- Joins a small flywheel to its two ball bearings in a satellite.
- Datum: the outer bearing's face on the flywheel's side, plus towards the flywheel.
- Bearings 6 x 13 x 5, from -5 to 0 and from -24 to -19, with a loose spacer between their inner rings. The inner rings are 8.2 mm across outside.
- A washer, 8 mm across, and an M2.5 screw at the far end clamp both rings and the spacer.
- Flywheel: a web with a 6.00 mm bore, from 2 to 5.
- Turning parts 0.22 kg in all, with their centre near -5; 20 g at launch.
- Torque up to 7 mN m, at 7,500 rpm for years in vacuum.
- Two a year.

One turned shaft does three jobs along its length, all on one axis. The journal is 6 mm across and 23.8 long. It ends 0.2 mm inside the last bearing's face, so the washer presses on the ring and not on the shaft.

A collar 8 mm across and 2 long is the shoulder for the outer bearing and for the flywheel's web. At 8 mm it stays within the inner ring. The flywheel's seat is 6.006 mm, ground 0.004 to 0.008 mm over the web's measured bore. Even at 0.004 mm it grips with over 1 N m, so it needs no key for 7 mN m. At 0.008 mm it presses with about 127 MPa, which stresses the web's bore to about 220 MPa; the web, also of 303 stainless, yields at about 240 MPa. A seat of 6.03 mm would ask for a pressure of about 475 MPa.

At 20 g the rotor's 43 N bends the shaft most at the web's face, with 43 × 7 = 301 N mm, or about 14 MPa. The thread is 6 mm deep and leaves a wall of 1.75 mm. 303 stainless turns well and needs no coating in vacuum.

The model, in OpenSCAD:

```openscad
// Wheel shaft, along z, with the flywheel's end up. The brief's datum is at z = 40.

$fn = 96;
eps = 0.01;

LEAD_IN = 0.3;
PITCH = [[2, 0.4], [2.5, 0.45], [2.845, 0.635], [3, 0.5], [4, 0.7], [6, 0.75], [8, 0.75]];  // 2.845 is #4-40 UNC; M6 and M8 are fine
TAP_DRILL = [[2, 1.6], [2.5, 2.05], [2.845, 2.25], [3, 2.5], [4, 3.3], [6, 5.25], [8, 7.25]];
WHEEL_Y = 24;
WHEEL_L = 21;
WHEEL_WEB = 3;
STAND_Y = 16;
STAND_L = 25;
WHEEL_BEARING = [6, 13, 5];

module beneath(z) {
    translate([0, 0, z]) rotate([180, 0, 0]) children();
}

module bore(d, depth) {
    translate([0, 0, -depth]) cylinder(d = d, h = depth + eps);
}

// A blind hole that ends in the drill's point.
module drilled(d, depth) {
    rotate_extrude()
        polygon([[0, -depth - 0.3 * d], [d / 2, -depth], [d / 2, eps], [0, eps]]);
}

// A blind thread, drilled two pitches deeper.
module tapped(size, depth) {
    bore(size, depth);
    drilled(lookup(size, TAP_DRILL), depth + 2 * lookup(size, PITCH));
}

// Half section of a shaft through [diameter, from, to], chamfered at its ends.
module stepped(steps) {
    corners = [for (s = steps) for (z = [s[1], s[2]]) [s[0] / 2, z]];
    last = len(corners) - 1;
    r0 = corners[0][0];
    z0 = corners[0][1];
    r1 = corners[last][0];
    z1 = corners[last][1];
    polygon([
        [0, z0],
        [r0 - LEAD_IN, z0],
        [r0, z0 + LEAD_IN],
        for (i = [1 : last - 1]) corners[i],
        [r1, z1 - LEAD_IN],
        [r1 - LEAD_IN, z1],
        [0, z1]
    ]);
}

WEB_Y = WHEEL_Y + WHEEL_L - WHEEL_WEB;
JOURNAL_Y = STAND_Y + STAND_L - 1;
SHAFT_END = STAND_Y + 0.2;
SHAFT_STEPS = [
    [WHEEL_BEARING[0], SHAFT_END, JOURNAL_Y],
    [8, JOURNAL_Y, WEB_Y],
    [6.006, WEB_Y, WEB_Y + WHEEL_WEB]  // ground 0.004 to 0.008 over the web's measured bore
];

difference() {
    rotate_extrude() stepped(SHAFT_STEPS);
    beneath(SHAFT_END) tapped(2.5, 6);
}
```
